- Weatherproof body of a field robot, open on top under a lid. White, in full sun and irrigation, -10 to 40 °C.
- Datum: the deck's top; x rearward from mid-wheelbase.
- Deck: x = -306 to 334, half width 191 to 199 mm. Foam under the body is 4.1 mm high.
- Held down by six strips, 270 × 22 × 3.42 mm, on 18 posts, 7.1 mm across and 12 mm high: at y = ±170, x = -275, -155, -35, 65, 185, 305; at x = -284 and 314, y = 0, ±120.
- Controllers on the deck need its bare metal.
- Camera lenses, 22 mm across: y = ±33, height 97, fronts at x = -329.5; foam boots press on the wall from inside.
- Rear wall: three 22 mm panel controls, an M16 gland, a beacon on two M6 screws in 10 mm bushes. One control is the stop button, whose nut takes a wall of 5 mm at most.
- Two antenna sockets, two M8 vents.
- Lid: a 12 mm wide seal, needing a flat at height 167. Its hook, 60 mm wide, grips under the rear edge of the opening and reaches to x = 316. Water must not run in when it is lifted.
- Largest piece to pass the opening: 291 × 240 mm.
- 50 a year.

The body turns inward at floor and rim and bulges at the nose, so it can't leave a one-piece forming tool. I rotomould it in UV-stabilised HDPE, closed, and rout the openings afterwards. The wall is 4.5 mm; corners are 12 mm and edges 6 mm, because powder fills sharp ones badly. A rotomoulded wall can vary by 20 %, so up to 5.4 mm, which is 0.4 mm too much for the stop button's nut. So a 32 mm seat is routed round its hole from outside, to leave 4 mm: it is 0.5 mm deep in a 4.5 mm wall and 1.4 mm in the thickest, and the button sits that much deeper. A wall under 4 mm needs none.

The nose is an arc of 175 mm radius with its crest near lens height. The wall is upright there, so the two 25 mm lens holes go in squarely.

The floor is cut out to 576 × 318 mm, which leaves the deck bare for the controllers. The posts get 12 mm holes: at 336 mm from the middle, 35 K moves the plastic 1.8 mm, and 2.4 mm is free.

At the rim a flat of about 13 mm takes the seal. Inside it an upstand, 13 mm high, turns water back and locates the lid. The mouth is 589 mm long and at least 274 mm wide, so the 291 × 240 mm piece goes in lengthwise.

The model, in build123d:

```python
"""Tub. z is measured from the ground: the deck's top, the brief's datum, is at z = 469."""

import functools
import math
from build123d import *

WHEELBASE = 506
AXLE_X = WHEELBASE / 2
DECK_Z = 469
TUB_WALL, TUB_EDGE, TUB_CORNER, WAIST_BLEND, TUB_LEVELS = 4.5, 6, 12, 300, 17
STRIP, STRIP_PITCH, STRIP_POST = (270, 22, 3.42), 120, (7.1, 12)  # strips that hold the tub's floor down all round, and their standoffs
SEAL_GAP = STRIP_POST[1] - STRIP[2] - TUB_WALL
RIM_Z, TUB_Z = 636.2, DECK_Z + SEAL_GAP
NOSE_AT, NOSE_R = (-331, 568), 175  # the nose is an arc: x and z of its belly
TAIL_X, TAIL_Z, TAIL_R = 360, 556, 180  # the tail is upright above TAIL_Z
WAIST_X = 22
FLOOR_HALF, RIM_HALF = (194, 202, 196), (167, 201, 196)  # half widths at nose, waist and tail
UPSTAND_X, UPSTAND_HALF, UPSTAND_H, UPSTAND_FOOT = (-293, 327), (146.5, 178.5, 174), 13, 3  # stands inside the lid, locates it and turns water
MOUTH_X, MOUTH_HALF, MOUTH_R, MOUTH_Z = (-284, 305), (137, 169, 165), 20, RIM_Z + UPSTAND_H  # opening under the lid
STRIP_X, STRIP_Y, STRIP_OFF = (-284, 314), 170, 170  # the lines of the tub's screws
FLOOR_MID = sum(STRIP_X) / 2
STRIPS = [*[Pos(FLOOR_MID + e * STRIP_OFF, s * STRIP_Y) for e in (-1, 1) for s in (-1, 1)], *[Pos(x, 0) * Rot(0, 0, 90) for x in STRIP_X]]
TUB_BOLTS = [tuple((at * Pos(k * STRIP_PITCH, 0)).position)[:2] for at in STRIPS for k in (-1, 0, 1)]
TUB_BOLT_HOLE = 12  # 2.4 of room round each standoff: the corners move 1.8 against the deck in 35 K
EYE_D, EYE_Y, EYE_Z = 25, 33, 566
VENT_D, VENT_Y, VENT_Z = 8, 144, 528
WHIP_X = -249
WHIP_Z = 594
SMA_HOLE = 6.5
PANEL_Z, PANEL_HOLE, STOP_Y, ISOLATOR_Y, CHARGE_Y, BEACON_GLAND_Y = 594, 22.5, -105, -30, 28, 78  # controls on the tail
PANEL_KEY = 3.2  # the key notch of IEC 60947-5-1, out to 24.1
STOP_SEAT_D, STOP_SEAT_WALL = 32, 4  # routed seat of the stop button, and the wall that it leaves: the nut takes 5 at most
BEACON_Y = 138
BEACON_BOLT = 24
BRACKET_BOLT_Z = 590
GLAND_D = 16


def rounded_plan(ends, half, corner, inset=0):
    """The outline of upstand or opening."""
    with BuildSketch(mode=Mode.PRIVATE) as outline:
        Polygon(*plan(ends, half), align=None)
        fillet([v for v in outline.vertices() if abs(v.X - WAIST_X) < 1], WAIST_BLEND)
        fillet([v for v in outline.vertices() if abs(v.X) > AXLE_X], corner)
        if inset:
            offset(amount=-inset)
    return outline.sketch


def plan(ends, half):
    """The six corners of tub, upstand or opening, seen from above."""
    side = list(zip((ends[0], WAIST_X, ends[1]), half))
    return [(x, -y) for x, y in side] + side[::-1]


def tub_level(z):
    """Nose, tail and half widths of the tub at height z."""
    share = (z - DECK_Z) / (RIM_Z - DECK_Z)
    nose = NOSE_AT[0] + NOSE_R - math.sqrt(NOSE_R**2 - (z - NOSE_AT[1]) ** 2)
    tail = TAIL_X - TAIL_R + math.sqrt(TAIL_R**2 - min(z - TAIL_Z, 0) ** 2)
    return (nose, tail), [low + (high - low) * share for low, high in zip(FLOOR_HALF, RIM_HALF)]


@functools.cache
def tub_body(wall=0):
    """The tub as a solid; with wall, the room inside it."""
    upstand = Plane.XY.offset(RIM_Z - wall) * rounded_plan(UPSTAND_X, UPSTAND_HALF, TUB_CORNER + UPSTAND_FOOT, wall)
    with BuildPart() as body:
        for k in range(TUB_LEVELS):
            z = DECK_Z + (RIM_Z - DECK_Z) * (k - 1) / (TUB_LEVELS - 3)
            ends, half = tub_level(z)
            slopes = [math.hypot(1, b - a) for a, b in zip(ends, tub_level(z + 1)[0])]
            flare = (half[1] - half[0]) / (WAIST_X - ends[0])
            with BuildSketch(Plane.XY.offset(z)) as level:
                Polygon(*plan((ends[0] + wall * slopes[0], ends[1] - wall * slopes[1]), (half[0] - wall * (1 - flare), half[1] - wall, half[2] - wall)), align=None)
                fillet([v for v in level.vertices() if abs(v.X - WAIST_X) < 1], WAIST_BLEND)
                fillet([v for v in level.vertices() if abs(v.X) > AXLE_X], TUB_CORNER - wall)
        loft()
        split(bisect_by=Plane.XY.offset(TUB_Z + wall), keep=Keep.TOP)
        split(bisect_by=Plane.XY.offset(RIM_Z - wall), keep=Keep.BOTTOM)
        for end in (0, -1):
            fillet(body.faces().sort_by(Axis.Z)[end].edges(), TUB_EDGE - wall)
        extrude(upstand, amount=UPSTAND_H, dir=(0, 0, 1))
        rim = next(face for face in body.faces() if face.inner_wires())
        fillet(rim.inner_wires()[0].edges(), UPSTAND_FOOT + wall)
        fillet(body.faces().sort_by(Axis.Z)[-1].edges(), TUB_EDGE - wall)
    return body.part


def on_side(side):
    """Where a whip's socket sits on the tub: z points out of the wall."""
    def half(x, z):
        ends, widths = tub_level(z)
        return widths[0] + (widths[1] - widths[0]) * (x - ends[0]) / (WAIST_X - ends[0])
    y = half(WHIP_X, WHIP_Z)
    out = Vector(y - half(WHIP_X + 1, WHIP_Z), side, y - half(WHIP_X, WHIP_Z + 1))
    return Plane((WHIP_X, side * y, WHIP_Z), x_dir=Vector(0, 0, 1) - out * (out.Z / out.dot(out)), z_dir=out)


def on_nose(y, z):
    x = tub_level(z)[0][0]
    return Plane((x, y, z), x_dir=(0, 1, 0), z_dir=(x - NOSE_AT[0] - NOSE_R, 0, z - NOSE_AT[1]))


def on_tail(y, z=PANEL_Z):
    return Plane((TAIL_X, y, z), x_dir=(0, 1, 0), z_dir=(1, 0, 0))


BEACON_BOLTS = [on_tail(BEACON_Y + s * BEACON_BOLT, BRACKET_BOLT_Z) for s in (-1, 1)]
TUB_HOLES = [*[(Plane((NOSE_AT[0], s * EYE_Y, EYE_Z), z_dir=(-1, 0, 0)), EYE_D) for s in (-1, 1)],
             *[(on_nose(s * VENT_Y, VENT_Z), VENT_D + 0.3) for s in (-1, 1)],
             *[(on_side(s), SMA_HOLE) for s in (-1, 1)],
             *[hole for y in (STOP_Y, ISOLATOR_Y, CHARGE_Y) for hole in ((on_tail(y, PANEL_Z + PANEL_HOLE / 2), PANEL_KEY), (on_tail(y), PANEL_HOLE))],
             (on_tail(BEACON_GLAND_Y), GLAND_D + 0.5), *[(at, TUB_BOLT_HOLE - 1) for at in BEACON_BOLTS]]


def round_screws(out):
    """The rectangle that lies so far outside the lines of the tub's screws."""
    with BuildSketch(mode=Mode.PRIVATE) as outline:
        with Locations((FLOOR_MID, 0)):
            RectangleRounded(STRIP_X[1] - STRIP_X[0] + 2 * out, 2 * (STRIP_Y + out), abs(out))
    return outline.sketch


def floor_openings():
    """What the tub's floor leaves open: the deck's middle, and the standoffs."""
    middle = round_screws(-STRIP[1] / 2)
    with BuildSketch(mode=Mode.PRIVATE) as openings:
        add(middle)
        with Locations(*TUB_BOLTS):
            Circle(TUB_BOLT_HOLE / 2)
    return openings.sketch


skin, room, mouth, openings = tub_body(), tub_body(TUB_WALL), rounded_plan(MOUTH_X, MOUTH_HALF, MOUTH_R), floor_openings()
with BuildPart() as tub:
    add(skin)
    add(room, mode=Mode.SUBTRACT)
    extrude(Plane.XY.offset(MOUTH_Z) * mouth, amount=TUB_WALL + 1, both=True, mode=Mode.SUBTRACT)
    extrude(Plane.XY.offset(TUB_Z) * openings, amount=TUB_WALL + 1, both=True, mode=Mode.SUBTRACT)
    for at, d in TUB_HOLES:
        with Locations(at.location):
            Cylinder(d / 2, 4 * TUB_WALL, mode=Mode.SUBTRACT)
    with Locations(on_tail(STOP_Y).location * Pos(0, 0, STOP_SEAT_WALL - TUB_WALL)):  # the stop button's seat, from outside
        Cylinder(STOP_SEAT_D / 2, TUB_WALL, align=(Align.CENTER, Align.CENTER, Align.MIN), mode=Mode.SUBTRACT)

result = tub.part
```
